- Toy ladder stored on the side of a fire truck. A child pushes it in from behind and pulls it out again; it must not slide out while driving.
- Datum: middle of the ladder's length when stored; rearward is positive.
- It lies against a flat wall, on a flat floor.
- Three loops hold it, each 4.6 mm long, centred at −24.5, 2.5 and 29.5 mm. Their openings are 4.2 mm deep from the wall and 13.2 mm high.
- Room lengthwise: from −40 to 45 mm; the wall itself runs from −31 to 38 mm.
- Two per truck, 200,000 a year. The same piece should fit left and right.

A ladder that only fitted its loops would slide out, and one that jammed would defeat a three-year-old. So it clicks. Small ramped pips, 0.65 mm high, stand on the rails just before and behind the middle loop.

To let them pass, the ladder itself is the spring. Its back is relieved by 0.7 mm over the middle, so it rests on the wall near its ends and bows in under the loop. That repeated flexing is why it is PP. The ramps work both ways; the pull is to be tested.

It is 70 by 13 by 4 mm, which leaves 0.2 mm in the loops. Seven rungs at 10 mm pitch join rails 3.2 mm wide. The outline is the same either way up, so a half turn takes it from one side of the truck to the other.

The mould opens across the ladder's thickness, without slides.

The model, in CadQuery:

```python
"""Ladder. It is drawn from the middle of its length, y rearward and x outward from the wall.
LOOPS and LADDER_Y count from the truck's own origin, 35.5 mm further forward."""

import math
import cadquery as cq

DRAFT = 1.0
SIDES = (1, -1)  # left, right
CLICK_RAMP = 30
LOOPS = (11, 38, 65)
LOOP_W = 4.6
LADDER_L, LADDER_H, LADDER_T, LADDER_Y = 70, 13, 4, 35.5
RUNGS, RUNG_PITCH, RUNG_W, RAIL_W = 7, 10, 3.6, 3.2
LADDER_SPAN, LADDER_GIVE, LADDER_RAMP = 48, 0.7, 20  # its back is relieved, so that it springs under the loop


def run_of(depth, ramp=CLICK_RAMP):
    """How far a ramp runs to rise by the depth."""
    return depth / math.tan(math.radians(ramp))


def vee(x, y, depth, start, end, foot=0.2):
    """A click's rib: it stands on the face at x and runs along z."""
    wide, narrow = 0.08 + run_of(depth + foot), 0.08
    return (
        cq.Workplane("XY", origin=(x, y, start))
        .polyline([(-foot, -wide), (depth, -narrow), (depth, narrow), (-foot, wide)])
        .close()
        .extrude(end - start)
    )


def ladder_relief():
    low = LADDER_SPAN / 2 + run_of(1, LADDER_RAMP)
    high = LADDER_SPAN / 2 - run_of(LADDER_GIVE, LADDER_RAMP)
    return (
        cq.Workplane("XY", origin=(0, LOOPS[1] - LADDER_Y, 0))
        .polyline([(-1, -low), (LADDER_GIVE, -high), (LADDER_GIVE, high), (-1, low)])
        .close()
        .extrude(LADDER_H / 2 + 2, both=True)
    )


def make_ladder():
    gap = RUNG_PITCH - RUNG_W
    blank = cq.Sketch().rect(LADDER_L, LADDER_H).vertices().fillet(0.8)
    gaps = (
        cq.Sketch()
        .rarray(RUNG_PITCH, 1, RUNGS + 1, 1)
        .rect(gap, LADDER_H - 2 * RAIL_W)
        .reset()
        .vertices()
        .fillet(0.6)
    )
    ladder = cq.Workplane("YZ").placeSketch(blank).extrude(LADDER_T, taper=DRAFT)
    ladder = ladder.faces(">X").edges().fillet(0.5)
    front = cq.Plane(origin=(LADDER_T, 0, 0), xDir=(0, 1, 0), normal=(-1, 0, 0))
    ladder = ladder.cut(cq.Workplane(front).placeSketch(gaps).extrude(LADDER_T, taper=DRAFT))
    # Pips that click in on both sides of the middle loop, and let go under a pull
    ladder = ladder.cut(ladder_relief())
    for s in SIDES:
        y = LOOPS[1] - LADDER_Y + s * (LOOP_W / 2 + 1)
        pip = vee(LADDER_T, y, 0.65, LADDER_H / 2 - RAIL_W + 0.4, LADDER_H / 2 - 0.7)
        ladder = ladder.union(pip).union(pip.mirror("XY"))
    return ladder


result = make_ladder()
```
